Please design the plate that closes the torso of our reception robot from below. We need 50 a year. Take x and y from the robot's centre, with the front at −y. The torso shells end 0.3 mm above the plate; their outer edge there is nearly an ellipse, 366 mm wide, reaching 173 mm forward and 172 back. The plate rests on four 10 mm spacers at (±108, −45) and (±70, 62), each with an M5 screw from above. Two columns, 40 mm square and 732 mm tall, pass through at (±60, −65), and the plate is lowered over them. Cable bundles rise at (±22, −20) and need 22 mm. A laser scanner turns 3 mm below the underside, so nothing may hang down. The plate carries only itself, indoors, and its edge shows.

Nothing rests on this plate, so it needs to be flat, light and neat at the edge. I rout it from 4 mm white ABS sheet, which needs no mould and no paint; a 2 mm cutter makes the 1 mm corners of the column openings. A laser would melt and brown the edge that shows, and ABS gives off poisonous fumes under it. The outline follows the shells but stays 1.5 mm inside their outer edge, which makes it about 363 by 342 mm; a small error in forming then doesn't leave the plate sticking out. The column openings are 42 mm square. That leaves 1 mm all round, so the plate slides down 677 mm of profile without jamming. The four screw holes are 5.5 mm and the two cable holes 22 mm. There are no ribs or lips, because the scanner has only 3 mm below.

The part in FreeCAD (millimetres):

```python
"""Waist floor."""

import math

import FreeCAD as App
import Part
from FreeCAD import Vector

SIDES = (1, -1)  # left, right
PLATE = 4.76
WALL = 3
ABS_SHEET = 4
BOND = 0.15  # adhesive between covers
SEAM = 0.3
LAP = WALL + BOND  # a cover that tucks under another
DRAFT = 0.035  # 2 degrees at the parting of formed covers
TORSO = ((340, 187, 177, 175, 2.1, 2.1), (420, 177, 163, 172, 2.1, 2.1), (520, 171, 160, 170, 2.1, 2.1),
         (620, 175, 184, 169, 2.1, 2.2), (740, 183, 221, 163, 2.1, 2.3), (860, 181, 216, 148, 2.3, 2.4),
         (980, 167, 178, 131, 2.8, 2.6), (1060, 149, 147, 114, 3.2, 2.8), (1110, 130, 131, 98, 3.4, 3))
CASTOR_H = 88
CHASSIS_TOP = CASTOR_H + PLATE
DECK_TOP = CHASSIS_TOP + 192
SPACERS = ((108, -45), (-108, -45), (70, 62), (-70, 62))
LOW_SPACER, SCAN_GAP = 26, 25
TOP_Z = DECK_TOP + LOW_SPACER
FLOOR_Z = TOP_Z + ABS_SHEET + SCAN_GAP
RISERS = ((22, -20), (-22, -20))  # cable ways through deck, base top and waist floor
COLUMN_X = 60
COLUMN_Y = -65
WAIST_Z = FLOOR_Z + ABS_SHEET + SEAM
CLEAR = {2.5: 2.9, 3: 3.4, 4: 4.5, 5: 5.5, 6: 6.6, 8: 9, 10: 10.5}  # ISO 273


def block(x, y, z, r):
    box = Part.makeBox(x[1] - x[0], y[1] - y[0], z[1] - z[0], Vector(x[0], y[0], z[0]))
    upright = [e for e in box.Edges if e.BoundBox.ZLength > (z[1] - z[0]) / 2]
    return box.makeFillet(r, upright)


def bores(d, places, low, high):
    return [Part.makeCylinder(d / 2, high - low, Vector(x, y, low)) for x, y in places]


def curvatures(rows):
    zs, out = [r[0] for r in rows], []
    for column in zip(*(r[1:] for r in rows)):
        m, u = [0.0] * len(zs), [0.0] * len(zs)
        for i in range(1, len(zs) - 1):
            share = (zs[i] - zs[i - 1]) / (zs[i + 1] - zs[i - 1])
            pivot = share * m[i - 1] + 2
            kink = (column[i + 1] - column[i]) / (zs[i + 1] - zs[i]) - (column[i] - column[i - 1]) / (zs[i] - zs[i - 1])
            m[i], u[i] = (share - 1) / pivot, (6 * kink / (zs[i + 1] - zs[i - 1]) - share * u[i - 1]) / pivot
        for i in range(len(zs) - 2, -1, -1):
            m[i] = m[i] * m[i + 1] + u[i]
        out.append(m)
    return out


def row_at(rows, z):
    """The sizes between the rows, on a cubic spline."""
    k = max(0, min(len(rows) - 2, sum(r[0] <= z for r in rows) - 1))
    h = rows[k + 1][0] - rows[k][0]
    t = (z - rows[k][0]) / h
    return [(1 - t) * p + t * q + (((1 - t) ** 3 - 1 + t) * m[k] + (t ** 3 - t) * m[k + 1]) * h * h / 6
            for p, q, m in zip(rows[k][1:], rows[k + 1][1:], curvatures(rows))]


def round_about(half, depth, fullness, turn):
    s, c = math.sin(math.radians(turn)), math.cos(math.radians(turn))
    r = (abs(s) ** fullness + abs(c) ** fullness) ** (-1 / fullness)
    return half * r * s, -depth * r * c


def spot(rows, z, turn):
    half, front, back, full_front, full_back = row_at(rows, z)
    x, y = round_about(half, *((front, full_front) if math.cos(math.radians(turn)) > 0 else (back, full_back)), turn)
    return Vector(x * (1 - DRAFT * abs(y) / half), y, z)


def normal(rows, z, turn):
    around = spot(rows, z, turn + 0.1) - spot(rows, z, turn - 0.1)
    upward = spot(rows, z + 0.1, turn) - spot(rows, z - 0.1, turn)
    return around.cross(upward).normalize()


def skin(rows, z, turn, inset=0):
    """The point at that height and angle, so deep under the skin."""
    n = normal(rows, z, turn)
    return spot(rows, z, turn) - Vector(n.x, n.y, 0) * (inset / (n.x ** 2 + n.y ** 2))


def ring(points):
    curve = Part.BSplineCurve()
    curve.interpolate(Points=points, PeriodicFlag=True, Parameters=[float(i) for i in range(len(points) + 1)])
    return Part.Wire([curve.toShape()])


def waistline(rows, z, inset):
    points = [skin(rows, z, turn, inset) for turn in range(5, 360, 10)]
    return Part.Face(ring([Vector(p.x, p.y, 0) for p in points]))


def column_ways():
    ways = [block((s * COLUMN_X - 21, s * COLUMN_X + 21), (COLUMN_Y - 21, COLUMN_Y + 21), (0, ABS_SHEET), 1)
            for s in SIDES]
    ways += bores(22, RISERS, 0, ABS_SHEET)
    ways += bores(CLEAR[5], SPACERS, 0, ABS_SHEET)
    return ways


part = waistline(TORSO, WAIST_Z, LAP + 1.5).extrude(Vector(0, 0, ABS_SHEET))
part = part.cut(column_ways())

result = part
Part.show(result)
```
